On the back of a prosthetic hand's wrist a 1.1 mm braided UHMWPE line leaves the nylon frame through a soft glove. It needs something to slide on there, so that it touches neither.

Take the mouth as datum, with the axis running inward. Outside, the harness draws the line 25° off the axis, and now and then up to 40° to the side. Inside, the line comes off a pulley and enters about 18° off the axis; the pulley's rim begins 15.7 mm behind the mouth. A spliced eye 2.2 mm thick has to pass through.

The piece lies across the joint of the two frame halves, which can be shaped to hold it, within 6.5 mm across. The glove closes round its first 7 mm. A full pull is 280 N, so the bend presses on the mouth with about 120 N. About 34 mm of line slides through at each of a million openings, in damp and sweat. 1,000 a year.

A sliding plastic line wants a smooth, rust-free surface, so the guide is turned from 303 stainless, tumbled and polished.

The bore is 2.4 mm, just enough for the 2.2 mm eye. Both ends open as trumpets of 3.5 mm radius up to 30°, which covers the 25° pull outside and the 18° entry inside. A lip of 0.3 mm radius carries the curve on to the end face, for the rarer pulls to the side.

The guide is held without screw or glue. Two flanges, 5.5 mm across and 1.5 mm thick, leave a waist 4 mm long, and the frame's halves close round that waist. They stop it both ways along the pull.

In front of the flanges a plain snout, 4.4 mm thick and 7.5 mm long, passes through the glove. The whole is 14.5 mm long and ends 1.2 mm short of the pulley.

CAD program (OpenSCAD, mm):

```openscad
// Cable guide. A snout on a spool, which the frame's halves trap by its waist; its mouth is at z = 0, and inward is -z.

$fn = 96;
eps = 0.01;

GUIDE_L = 14.5;
GUIDE_D = 4.4;
GUIDE_BORE = 2.4;
GUIDE_FLANGE_D = 5.5;
GUIDE_FLANGE_T = 1.5;
GUIDE_WAIST = 4;
GUIDE_FLARE = 30;  // both ends are trumpets, which open to this angle
GUIDE_FLARE_R = 3.5;
GUIDE_LIP_R = 0.3;
GUIDE_SNOUT = GUIDE_L - GUIDE_WAIST - 2 * GUIDE_FLANGE_T;

function polar(radius, angle) = radius * [cos(angle), sin(angle)];

// [radius, z] along the mouth's end of the bore, from the face round the lip and down the flare to the throat.
function trumpet() =
    let (
        step = 360 / $fn,
        turn = 180 - GUIDE_FLARE,
        flare = [GUIDE_BORE / 2 + GUIDE_FLARE_R,
                 -GUIDE_LIP_R * (1 - sin(GUIDE_FLARE)) - GUIDE_FLARE_R * sin(GUIDE_FLARE)],
        lip = flare + polar(GUIDE_FLARE_R - GUIDE_LIP_R, turn)
                    + 2 * polar(GUIDE_LIP_R, turn) - 2 * polar(GUIDE_LIP_R, turn)
                    + polar(GUIDE_LIP_R, turn) - polar(GUIDE_LIP_R, turn),
        lip_centre = [GUIDE_BORE / 2 + GUIDE_FLARE_R * (1 - cos(GUIDE_FLARE)) + GUIDE_LIP_R * cos(GUIDE_FLARE),
                      -GUIDE_LIP_R]
    )
    concat(
        [for (a = [90 : step : turn - step / 2]) lip_centre + polar(GUIDE_LIP_R, a)],
        [for (a = [turn : step : 180 + step / 2]) flare + polar(GUIDE_FLARE_R, a)]
    );

module bore() {
    mouth = trumpet();
    last = len(mouth) - 1;
    rotate_extrude()
        polygon(concat(
            [[0, eps], [mouth[0].x, eps]],
            mouth,
            [for (i = [last : -1 : 0]) [mouth[i].x, -GUIDE_L - mouth[i].y]],
            [[mouth[0].x, -GUIDE_L - eps], [0, -GUIDE_L - eps]]
        ));
}

difference() {
    union() {
        translate([0, 0, -GUIDE_L])
            cylinder(d = GUIDE_D, h = GUIDE_L);
        for (z = [-GUIDE_SNOUT - GUIDE_FLANGE_T, -GUIDE_L])
            translate([0, 0, z])
                cylinder(d = GUIDE_FLANGE_D, h = GUIDE_FLANGE_T);
    }
    bore();
}
```
